- Body of a 40 mm square servo motor: holds the stator, joins front flange to rear housing, carries about 25 W of heat forward.
- Datum: centre of the front end; x across, y up, distances back.
- Spigots of 35.96: flange 3 long at 0, rear housing 4.7 long at 58. Each joint is sealed by a 1 mm O-ring on the spigot.
- Two M3 screws run right through, on a 46 circle at 45° and 225°.
- Heads of M4 screws, 7 across, must pass along the outside on the same circle at 135° and 315°.
- Stator 35.95 x 35: needs a stop at 6.5. Insulation of 34.4 diameter stands ahead of it.
- Top: connector opening 7 x 10 (long way along the axis) at x 0.6, 50.4 back. M2 threads at x -8 and 13, 45.4 and 54.7 back; earth M2 at x 6.3, 53.8 back.
- Case at 90 C; 10,000 a year.

The section is the same from end to end, so I extrude it in 6063-T6 with the two corner grooves and both screw holes already in it. Nothing has to be drilled 58 mm deep. The grooves clear a 7 mm head by 0.26 mm and leave 1.2 mm of wall to the bore.

The bore is extruded at 35 mm and opened to 36 mm from both ends, 3.5 mm deep in front and 51.5 mm behind. The 3 mm band left between them is the stator's stop, 0.5 mm high, and the insulation passes through it.

O-ring seats of 37.5 mm squeeze the cord to 0.77 mm, or 23%. They leave a lip of 0.48 mm at the grooves, so I go no deeper. On top, the threads at x -8 and the earth thread go through the wall. At x 13 the metal is over 7 mm thick, so those two end blind at 5.4 mm.

The part in CadQuery (millimetres):

```python
"""Stator housing. Origin: the middle of the front end; Z points forward.

A size named ..._Z is a place measured from the motor's mounting face, which lies FLANGE_T ahead of the origin.
"""

import math
import cadquery as cq

FRAME = 40
HALF = FRAME / 2
CORNER_CHAMFER = 1
GROOVE_WALL = 12.5  # two corners are grooved for the heads of the M4 mounting screws, ISO 4762
GROOVE_ROOT = 14.7
GROOVE_CHAMFER = 0.6
EDGE_R = 0.4
LEAD_IN = 0.3
BORE = 36  # H7, for the stator and both spigots
FLANGE_T = 6
BOLT_CIRCLE = 46
CASE_HOLE, CASE_ANGLE = 3.3, 45
HOUSING_L = 58
HOUSING_END_Z = -FLANGE_T - HOUSING_L
EXTRUDED_BORE = 35  # what is left of it is the stator's shoulder
FRONT_SEAT_DEPTH = 3.5
ORING_SEAT_D = 37.5
ORING_SEAT_W = 1.3
WINDOW_X, WINDOW_Z, WINDOW_W, WINDOW_L, WINDOW_R = 0.6, -56.4, 7, 10, 1.75  # for the phase header and the brake plug
EARTH_X, EARTH_Z = 6.3, -59.8
BLIND_TAP, BLIND_DRILL = 4.2, 5.4  # depths of the blind M2 holes
STACK_Z = -12.5
HOOD_X = 2.5
HOOD_SCREWS = [(along, across) for across in (-10.5, 10.5) for along in (3.3, 12.6)]
M2_TAP_DRILL = 1.6


def polar(radius, angle):
    return radius * math.cos(math.radians(angle)), radius * math.sin(math.radians(angle))


def circle_of(diameter, count, first):
    return [polar(diameter / 2, first + k * 360 / count) for k in range(count)]


CASE_SCREWS = circle_of(BOLT_CIRCLE, 2, CASE_ANGLE)
HOOD_HOLES = [(HOOD_X + across, along - HOUSING_L) for along, across in HOOD_SCREWS]
EARTH_HOLE = (EARTH_X, EARTH_Z + FLANGE_T)


def frame_corners():
    """Corners of the motor's section, anticlockwise."""
    near = HALF - CORNER_CHAMFER
    half = [(HALF, near), (near, HALF)]
    side = [(GROOVE_CHAMFER - GROOVE_WALL, HALF), (-GROOVE_WALL, HALF - GROOVE_CHAMFER), (-GROOVE_WALL, GROOVE_ROOT)]
    half += side + [(-y, -x) for x, y in reversed(side)]
    return half + [(-x, -y) for x, y in half]


def is_rim(edge, d, *heights):
    """Whether a circular edge about Z has the given diameter and one of the heights."""
    return abs(edge.radius() - d / 2) < 0.001 and any(
        (edge.arcCenter() - cq.Vector(0, 0, z)).Length < 0.001 for z in heights
    )


front = cq.Workplane("XY")
rear = cq.Workplane("XY", origin=(0, 0, -HOUSING_L))
top = cq.Workplane("ZX", origin=(0, HALF, 0))

housing = (
    cq.Workplane("XY")
    .polyline(frame_corners())
    .close()
    .extrude(-HOUSING_L)
    .edges("|Z")
    .fillet(EDGE_R)
    .cut(front.circle(EXTRUDED_BORE / 2).extrude(-HOUSING_L))
    .cut(front.pushPoints(CASE_SCREWS).circle(CASE_HOLE / 2).extrude(-HOUSING_L))
    .cut(front.circle(BORE / 2).extrude(-FRONT_SEAT_DEPTH))
    .cut(front.circle(ORING_SEAT_D / 2).extrude(-ORING_SEAT_W))
    .cut(rear.circle(BORE / 2).extrude(STACK_Z - HOUSING_END_Z))
    .cut(rear.circle(ORING_SEAT_D / 2).extrude(ORING_SEAT_W))
    .edges("%CIRCLE")
    .filter(lambda e: is_rim(e, BORE, -ORING_SEAT_W, ORING_SEAT_W - HOUSING_L))
    .chamfer(LEAD_IN)
)

window = (
    top.moveTo(WINDOW_Z + FLANGE_T, WINDOW_X)
    .rect(WINDOW_L, WINDOW_W)
    .extrude(-HALF / 2)
    .edges("|Y")
    .fillet(WINDOW_R)
)
through = [(z, x) for x, z in HOOD_HOLES[:2] + [EARTH_HOLE]]
blind = [(z, x) for x, z in HOOD_HOLES[2:]]

result = (
    housing.cut(window)
    .cut(top.pushPoints(through).circle(2 / 2).extrude(-HALF / 2))  # M2 through the wall
    .cut(top.pushPoints(blind).circle(2 / 2).extrude(-BLIND_TAP))
    .cut(top.pushPoints(blind).circle(M2_TAP_DRILL / 2).extrude(-BLIND_DRILL))
)
```
